Design one 6,000 mm side rail for a belt conveyor's bed; 300 a year, used indoors. Measure x from its middle, to the right as seen from outside the conveyor, heights from its underside.

- Deck: underside at 104, edges rebated to 107, top level with the rail's at 120. M5 screws 16 inside the rail's inner face, at ±300 and ±900 from x = -1962.5, 22.5 and 2007.5; one more at -2975.
- Cross members: two M6 each, at 79 and 97, at x = ±2800, -1962.5, -970, 22.5, 1015, 2007.5.
- Return rollers: 11 mm hexagon axles at x = -1700 and 2200, height 34; 4.2 mm tapping screws 56 either side.
- Pivot bushes, 12 mm: x = -200 and 400, height 29.
- Each end: four M8, 50 and 120 in, at 32 and 90, for plates outside, up to 15 thick.
- Stands and drive: M8 slot nuts I8 below, 12.5 outside the inner face.
- A snap-in strip covers the outside; a clip-on cover hides the joint at x = 3000, and its 4 mm peg enters the rail's outer face 2.5 deep at x = 2993, height 12.

Load: 750 N spread over 3,020 mm, plus 350 N at its middle.

One constant section can carry the deck, take the slot nuts and hold the cover strip, so I extrude it in 6063-T6, then saw, drill and broach it. It is 120 × 25 mm with a 4 mm web.

The channel opens outward. End plates and screw heads lie in it behind the strip, which hooks over two lips. A ledge 24 × 3 mm reaches inward with its underside at 104 mm, and has 6.4 mm holes for clinch nuts. The thick foot holds the I8 slot along the whole length, so stands can go anywhere.

The second moment is about 1.5 million mm⁴, so 750 N over 3,020 mm bends the rail 2.6 mm, and the 350 N at the middle another 1.9 mm.

The roller holes are hexagons of 11.7 mm, which stop the axles turning. Shallow grooves above and below catch the joint covers, and one blind hole at the joint takes a cover's peg.

The model, in FreeCAD:

```python
"""The near rail of the conveyor's tail section. Its inner face lies at y = 0, and its outside toward -y."""

import math
import FreeCAD as App
import Part
from FreeCAD import Vector

X, Y, Z = Vector(1, 0, 0), Vector(0, 1, 0), Vector(0, 0, 1)
SIDES = (-1, 1)
ENDS = (-1, 1)
LENGTH = 11000
BELT_TOP = 720
BELT_T = 2
FRAME_W = 460
RAIL_W, RAIL_H, RAIL_WALL, RAIL_R = 25, 120, 4, 1.5
RAIL_Y = FRAME_W / 2 - RAIL_W
RAIL_TOP = BELT_TOP - BELT_T
RAIL_Z = RAIL_TOP - RAIL_H
CAP_NOSE = 100
RAIL_END = LENGTH / 2 - CAP_NOSE
JOINTS_X = (600, 4800)
SECTIONS = dict(tail=(-RAIL_END, JOINTS_X[0]), middle=JOINTS_X, head=(JOINTS_X[1], RAIL_END))
RAIL_FOOT_H, LIP_T, LIP_LOW, LIP_HIGH = 15.5, 2.5, 19.5, 112
DIE_R = 0.5  # the small corners of the extrusions
CLIP_GROOVE_Y, CLIP_GROOVE_W, CLIP_GROOVE_DEPTH = 19.5, 3, 0.8
SLOT_MOUTH, SLOT_LIP, SLOT_W, SLOT_WALL, SLOT_DEPTH = 8.2, 4.5, 20, 7, 12.25  # slot I8
DECK_T = 15
DECK_END = RAIL_END - 45
DECK_PANELS = dict(tail=3, middle=2, head=1)  # each section has its own, so that the bed parts at its splices
FACING_T = 1
DECK_SPANS = {name: (max(x0, -DECK_END), min(x1, DECK_END)) for name, (x0, x1) in SECTIONS.items()}
DECK_PITCH = {name: (x1 - x0) / DECK_PANELS[name] for name, (x0, x1) in DECK_SPANS.items()}
DECKS_X = {name: [x0 + (k + 0.5) * DECK_PITCH[name] for k in range(DECK_PANELS[name])] for name, (x0, _) in DECK_SPANS.items()}
DECK_SCREWS_DX = dict(tail=(-900, -300, 300, 900), middle=(-960, -320, 320, 960), head=(-190, 190))
DECK_SCREWS_X = [x + dx for name in SECTIONS for x in DECKS_X[name] for dx in DECK_SCREWS_DX[name]]
DECK_SCREW_Y = 189
LEDGE_W, LEDGE_T = 24, 3
LEDGE_H = RAIL_H - FACING_T - DECK_T
CROSS_H = 32
CROSS_PORT_DZ = 9
CROSS_MID_H = LEDGE_H - CROSS_H / 2
CROSS_END = 200  # one so far from each end of a section, and one under each long panel's middle and joint
CROSS_X = sorted([
    *(x for x0, x1 in SECTIONS.values() for x in (x0 + CROSS_END, x1 - CROSS_END)),
    *(DECK_SPANS[name][0] + k * DECK_PITCH[name] / 2 for name in ("tail", "middle") for k in range(1, 2 * DECK_PANELS[name])),
])
END_HOLES_DX, END_HOLES_H = (50, 120), (32, 90)  # at each end of each rail
COVER_PEG_DX, COVER_PEG_H, COVER_PEG_HOLE = 7, 12, (4.5, 3)  # two pegs hold a cover in its place along the rail
NIP_SCREW_DX = -25
LEDGE_NUTS_X = sorted([*DECK_SCREWS_X, *(e * (RAIL_END + NIP_SCREW_DX) for e in ENDS)])
RETURN_Z = 657
SNUB_D = 60
SNUBS_X = (-2600, -2000)
SNUB_Z = RETURN_Z - SNUB_D / 2
SNUB_PIVOT_HOLE = 12.2
ROLLER_D = 50
ROLLERS_X = (-4100, -200, 1300, 2700, 4100)
ROLLER_Z = RETURN_Z - ROLLER_D / 2
HEX_HOLE = 11.7
TRAY_SCREW_DX = 56
TRAY_PILOT_D = 3.7
CLEAR = {4: 4.5, 5: 5.5, 6: 6.6, 8: 9, 10: 11, 14: 15.5}
CLINCH_HOLE = 6.4


def outline(points):
    """A closed outline in the y-z plane. A third number in a point rounds that corner."""
    places = [Vector(0, point[0], point[1]) for point in points]
    corners = []
    for i, point in enumerate(points):
        p = places[i]
        if len(point) == 2:
            corners.append([p])
            continue
        r = point[2]
        back = (places[i - 1] - p).normalize()
        ahead = (places[(i + 1) % len(places)] - p).normalize()
        inward = (back + ahead).normalize()
        half = back.getAngle(ahead) / 2
        reach = r / math.tan(half)
        corners.append([p + back * reach, p + inward * (r / math.sin(half) - r), p + ahead * reach])
    edges = []
    for i, corner in enumerate(corners):
        if len(corner) == 3:
            edges.append(Part.Arc(*corner).toShape())
        edges.append(Part.LineSegment(corner[-1], corners[(i + 1) % len(corners)][0]).toShape())
    return Part.Face(Part.Wire(edges))


def holes(places, d, depth, way):
    """Cutters for holes that run from their places along way."""
    return [Part.makeCylinder(d / 2, depth, place, way) for place in places]


def rail_section():
    """Its corners are square only where a barb catches or a cross member seats."""
    mid, floor = RAIL_W / 2, SLOT_W / 2 - (SLOT_DEPTH - SLOT_WALL)
    lip, roof, shelf = RAIL_W - LIP_T, RAIL_H - RAIL_WALL, LEDGE_H + LEDGE_T
    half = [(SLOT_MOUTH / 2, 0), (SLOT_MOUTH / 2, SLOT_LIP), (SLOT_W / 2, SLOT_LIP), (SLOT_W / 2, SLOT_WALL), (floor, SLOT_DEPTH)]
    slot = [*((mid - y, z, DIE_R) for y, z in half), *((mid + y, z, DIE_R) for y, z in reversed(half))]
    channel = [(y, z, DIE_R) for y, z in ((lip, RAIL_FOOT_H), (RAIL_WALL, RAIL_FOOT_H), (RAIL_WALL, roof), (lip, roof))]
    face = [(RAIL_W, 0, RAIL_R), (RAIL_W, LIP_LOW, DIE_R), (lip, LIP_LOW), *channel, (lip, LIP_HIGH), (RAIL_W, LIP_HIGH, DIE_R), (RAIL_W, RAIL_H, RAIL_R)]
    ledge = [(0, shelf, DIE_R), (-LEDGE_W, shelf, DIE_R), (-LEDGE_W, LEDGE_H, DIE_R), (0, LEDGE_H)]
    g0, g1 = CLIP_GROOVE_Y - CLIP_GROOVE_W / 2, CLIP_GROOVE_Y + CLIP_GROOVE_W / 2
    low_groove = [(g0, 0), (g0, CLIP_GROOVE_DEPTH), (g1, CLIP_GROOVE_DEPTH), (g1, 0)]
    high_groove = [(y, RAIL_H - z) for y, z in reversed(low_groove)]
    return outline([(0, 0, DIE_R), *slot, *low_groove, *face, *high_groove, (0, RAIL_H, DIE_R), *ledge])


def rail_features(section):
    """Where a near rail's web, ledge and outer face are drilled: (x, z), x from its own middle, z from its underside."""
    x0, x1 = SECTIONS[section]
    web = dict(
        ends=[(x, h) for dx in END_HOLES_DX for x in (x0 + dx, x1 - dx) for h in END_HOLES_H],
        cross=[(x, CROSS_MID_H + s * CROSS_PORT_DZ) for x in CROSS_X for s in SIDES],
        rollers=[(x, ROLLER_Z - RAIL_Z) for x in ROLLERS_X],
        trays=[(x + e * TRAY_SCREW_DX, ROLLER_Z - RAIL_Z) for x in ROLLERS_X for e in ENDS],
        pivots=[(x, SNUB_Z - RAIL_Z) for x in SNUBS_X],
        deck=[(x, LEDGE_H + LEDGE_T) for x in LEDGE_NUTS_X],
        pegs=[(x + e * COVER_PEG_DX, COVER_PEG_H) for x in JOINTS_X for e in ENDS],
    )
    return {name: [(x - (x0 + x1) / 2, h) for x, h in places if x0 < x < x1] for name, places in web.items()}


WEB_HOLES = dict(ends=CLEAR[8], cross=CLEAR[6], trays=TRAY_PILOT_D, pivots=SNUB_PIVOT_HOLE)
section = "tail"

x0, x1 = SECTIONS[section]
where = rail_features(section)
rail = rail_section().translated(X * (-(x1 - x0) / 2)).extrude(X * (x1 - x0))

cutters = []
for name, d in WEB_HOLES.items():
    cutters += holes([Vector(x, 0, h) for x, h in where[name]], d, RAIL_WALL, Y)
hex_r = HEX_HOLE / 2 / math.cos(math.pi / 6)
for x, h in where["rollers"]:
    corners = [
        Vector(x + hex_r * math.cos(k * math.pi / 3), RAIL_WALL, h + hex_r * math.sin(k * math.pi / 3))
        for k in range(6)
    ]
    hexagon = Part.Face(Part.makePolygon(corners + corners[:1]))  # for a return roller's axle
    cutters.append(hexagon.extrude(Y * -RAIL_WALL))
cutters += holes([Vector(x, DECK_SCREW_Y - RAIL_Y, h) for x, h in where["deck"]], CLINCH_HOLE, LEDGE_T, Z * -1)
cutters += holes([Vector(x, RAIL_W, h) for x, h in where["pegs"]], *COVER_PEG_HOLE, Y * -1)

result = rail.cut(cutters).mirror(Vector(0, 0, 0), Y)
Part.show(result)
```
